At the tail of a quadcopter one part holds two antennas and guides the battery leads. Datum: deck surface on the craft's axis, y aft, z up.

- Standoffs: 5 mm hexagons, 25 mm high, at (±13.5, 81), between the deck and a roof plate. The roof is open for |x| < 8 aft of y = 53.
- Video antenna: SMA jack on an axis through y = 85, z = 34.5, rising aft at 28°. Its flange is 16 × 5.7 × 1.7 mm with M2 threads 12.2 mm apart. It must not turn when the antenna is screwed on. The antenna loads it with about 110 N mm at full thrust.
- Receiver antenna: a 3 mm rod, 60 mm long, with a bulge 4.8 mm thick and 9 mm long at its middle, across the craft at y = 93, z = 9.5, replaceable by hand. The deck and its bumper end at y = 87.2, so the rod can be reached from below.
- Two 4 mm power leads leave aft, side by side; a tug must not reach their solder.
- A transmitter ends at y = 72.
- 3,000 a year, with frequent crashes.

Everything here gets knocked, so the holder is moulded in TPU. Two sleeves slip over the standoffs. Their bores narrow upward from 5.7 mm and squeeze the hexagons' corners, and the roof plate keeps them down, so no screws are needed.

Between them a hood 14.6 mm wide rises through the roof's opening, with 2.5 mm walls and a face square to the antenna. The jack's flange lies in a groove 3 mm behind that face, which stops it turning. Lower down, two 3.7 mm eyes grip the 4 mm leads.

The receiver rod snaps up from below through a 2.1 mm mouth into 2.7 mm seats, in the hood's walls and in an ear at each side. Slits keep the ears' side walls near 2.5 mm.

The hood's open front and back lean 3°, so the mould's halves can shut on each other there. The five holes in the sloping face are drilled afterwards. The hood's foot clears the transmitter by 0.7 mm.

The model, in FreeCAD:

```python
"""Tail holder. Its origin lies on the deck, on the craft's axis."""

import math
import FreeCAD as App
import Part
from FreeCAD import Vector

SIDES = (-1, 1)
ARM_T = 5
PLATE_T = 2
STANDOFF_L = 25
ARM_Z = 5.5  # underside of the arms; the _Z heights and AERIAL_AT count from the ground, 12.5 below the deck
MIDDLE_Z = ARM_Z + ARM_T
DECK_Z = MIDDLE_Z + PLATE_T
POST_X = 13.5
TAIL_Y = 81
M2_HOLE = 2.2
SOFT_WALL = 2
SLEEVE_D, SLEEVE_BORE, WEB_T = 9.6, 5.7, 5  # the bore narrows upward, and squeezes the standoff's corners
HOOD_W, HOOD_WALL, FACE_T, FACE_TOP, FACE_END = 14.6, 2.5, 6.5, -9.5, 16
SHUT_OFF = 3  # the hood's open front and back lean so far, since the mould's halves shut on each other there
SMA_WALL, SMA_HOLE = 3, 6.5  # standard SMA jack, 1/4-36
FLANGE_L = 16
FLANGE_W = 5.7
FLANGE_HOLES = 12.2
EYE_X, EYE_AT, EYE_D = 2.5, 12.3, 3.7  # closed eyes grip the two power leads
EAR_X, EAR_W, EAR_H, EAR_END, EAR_SLIT = 15, 8, 14.7, 97.5, (3, 3.6)
SNAP_D, SNAP_MOUTH, SNAP_NECK, SNAP_LEAD = 2.7, 2.1, 1.5, 4.4  # ears and hood grip the dipole; its bulge lies between the hood's walls
AERIAL_AT = (0, 85, 47)
AERIAL_RISE = 28
DIPOLE_Y = 93
DIPOLE_Z = 22


def pair(x, y):
    return [(i * x, y) for i in SIDES]


AERIAL = App.Placement(Vector(*AERIAL_AT), App.Rotation(Vector(1, 0, 0), AERIAL_RISE - 90))
HOOD_FACE = App.Placement(AERIAL.Base - Vector(0, 0, DECK_Z), AERIAL.Rotation)
JACK_SCREWS = [(0, i * FLANGE_HOLES / 2) for i in SIDES]
FACE_HOLES = [(0, 0, SMA_HOLE), *[(*spot, M2_HOLE) for spot in JACK_SCREWS], *[(*spot, EYE_D) for spot in pair(EYE_X, EYE_AT)]]


def on_face(down, deep=0):
    """A place (y, z above the deck) down the hood's sloping face, and deep behind it."""
    spot = HOOD_FACE.multVec(Vector(0, down, -deep))
    return spot.y, spot.z


def shut_off_run(height):
    return height * math.tan(math.radians(SHUT_OFF))


def hood_front():
    """Where the front edges of the hood's walls meet the deck."""
    y, z = on_face(FACE_TOP, FACE_T)
    return y - shut_off_run(z)


def polygon_face(points):
    return Part.Face(Part.makePolygon(points + points[:1]))


def upright(profile, width, x=0):
    """A side profile (y, z) that stands on the deck, its flanks drafted."""
    piece = polygon_face([Vector(x - width, y, z) for y, z in profile]).extrude(Vector(2 * width, 0, 0))
    low = width / 2
    high = low - 50 / math.tan(math.radians(89.4))
    flanks = polygon_face([
        Vector(x - low, 0, 0),
        Vector(x + low, 0, 0),
        Vector(x + high, 0, 50),
        Vector(x - high, 0, 50),
    ]).extrude(Vector(0, 120, 0))
    return piece.common(flanks)


def ear(width, x):
    knee = EAR_H - 6.2
    return upright([(TAIL_Y, 0), (EAR_END, 0), (EAR_END - shut_off_run(knee), knee), (EAR_END - 3.5, EAR_H), (TAIL_Y + 0.3, EAR_H)], width, x)


def hood():
    lip, top_front = on_face(FACE_END), on_face(FACE_TOP, FACE_T)
    solid = upright([(hood_front(), 0), (lip[0] + shut_off_run(lip[1]), 0), lip, on_face(FACE_TOP), top_front], HOOD_W)
    top_sides = [e for e in solid.Edges if abs(e.CenterOfMass.x) > 1 and e.CenterOfMass.z > top_front[1]]
    solid = solid.makeFillet(3, top_sides)
    return solid.fuse(ear(HOOD_W, 0)).removeSplitter()


def hood_hollow():
    """The room between the hood's walls, and the groove that keeps the jack from turning."""
    lip, seat = on_face(FACE_END), on_face(FLANGE_L / 2 + 0.2, SMA_WALL)
    front, back = [(hood_front() - 5, 45), (hood_front() - 5, 0)], EAR_END + 1
    room = upright([*front, (back, 0), (back, lip[1]), lip, on_face(FACE_END, FACE_T), on_face(FACE_TOP - 2, FACE_T)], HOOD_W - 2 * HOOD_WALL)
    groove = upright([*front, (seat[0] + 0.5, 0), seat, on_face(FACE_TOP - 2, SMA_WALL)], FLANGE_W + 0.8)
    return room.fuse(groove).removeSplitter()


def ears():
    return [ear(EAR_W, side * EAR_X) for side in SIDES]


def holder_coring():
    """The sleeves' bores, and the slot by which the dipole snaps up into ears and hood."""
    neck, lead, high = SNAP_MOUTH / 2, SNAP_LEAD / 2, DIPOLE_Z - DECK_Z
    reach = EAR_X + EAR_W
    drop = math.sqrt((SNAP_D / 2) ** 2 - neck ** 2)

    def spot(y, z):
        return Vector(-reach, DIPOLE_Y + y, high + z)

    snap = Part.Arc(spot(-neck, -drop), spot(0, SNAP_D / 2), spot(neck, -drop)).toShape()
    mouth = Part.makePolygon([
        spot(neck, -drop),
        spot(neck, -SNAP_NECK),
        spot(lead, -high),
        spot(-lead, -high),
        spot(-neck, -SNAP_NECK),
        spot(-neck, -drop),
    ])
    slot = Part.Face(Part.Wire([snap, *mouth.Edges])).extrude(Vector(2 * reach, 0, 0))
    narrowing = STANDOFF_L * math.tan(math.radians(0.6))
    bores = [
        Part.makeCone(SLEEVE_BORE / 2, SLEEVE_BORE / 2 - narrowing, STANDOFF_L, Vector(x, y, 0))
        for x, y in pair(POST_X, TAIL_Y)
    ]
    return [slot, *bores]


def web_outline(inset, z):
    x, y = POST_X - inset, WEB_T / 2 - inset
    return Part.makePolygon([Vector(i * x, TAIL_Y + j * y, z) for i, j in ((-1, -1), (1, -1), (1, 1), (-1, 1), (-1, -1))])


def slit_outline(x, y, inset, z):
    """A rectangle with corners of radius 1, drawn in by the inset."""
    dx, dy = EAR_SLIT[0] / 2 - 1, EAR_SLIT[1] / 2 - 1
    arcs = [
        Part.makeCircle(1 - inset, Vector(x + i * dx, y + j * dy, z), Vector(0, 0, 1), start, start + 90)
        for i, j, start in ((1, 1, 0), (-1, 1, 90), (-1, -1, 180), (1, -1, 270))
    ]
    edges = []
    for arc, following in zip(arcs, arcs[1:] + arcs[:1]):
        line = Part.makeLine(arc.valueAt(arc.LastParameter), following.valueAt(following.FirstParameter))
        edges += [arc, line]
    return Part.Wire(edges)


draft = STANDOFF_L * math.tan(math.radians(0.8))
sleeve = Part.makeCone(SLEEVE_D / 2, SLEEVE_D / 2 - draft, STANDOFF_L, Vector(-POST_X, TAIL_Y, 0))
sleeves = [sleeve, sleeve.mirror(Vector(0, 0, 0), Vector(1, 0, 0))]
web = Part.makeLoft([web_outline(0, 0), web_outline(draft, STANDOFF_L)], True, True)

holder = web.fuse([*sleeves, hood(), *ears()]).removeSplitter()
holder = holder.cut([hood_hollow(), *holder_coring()]).removeSplitter()

slit_draft = (EAR_H - SOFT_WALL) * math.tan(math.radians(1))
slits = [
    Part.makeLoft([slit_outline(x, y, 0, EAR_H), slit_outline(x, y, slit_draft, SOFT_WALL)], True, True)
    for x, y in pair(EAR_X, TAIL_Y + SLEEVE_D / 2 + EAR_SLIT[1] / 2)
]
holes = [
    Part.makeCylinder(d / 2, FACE_T, Vector(x, down, -FACE_T)).transformed(HOOD_FACE.toMatrix())
    for x, down, d in FACE_HOLES
]
holder = holder.cut(slits + holes).removeSplitter()

result = holder
Part.show(result)
```
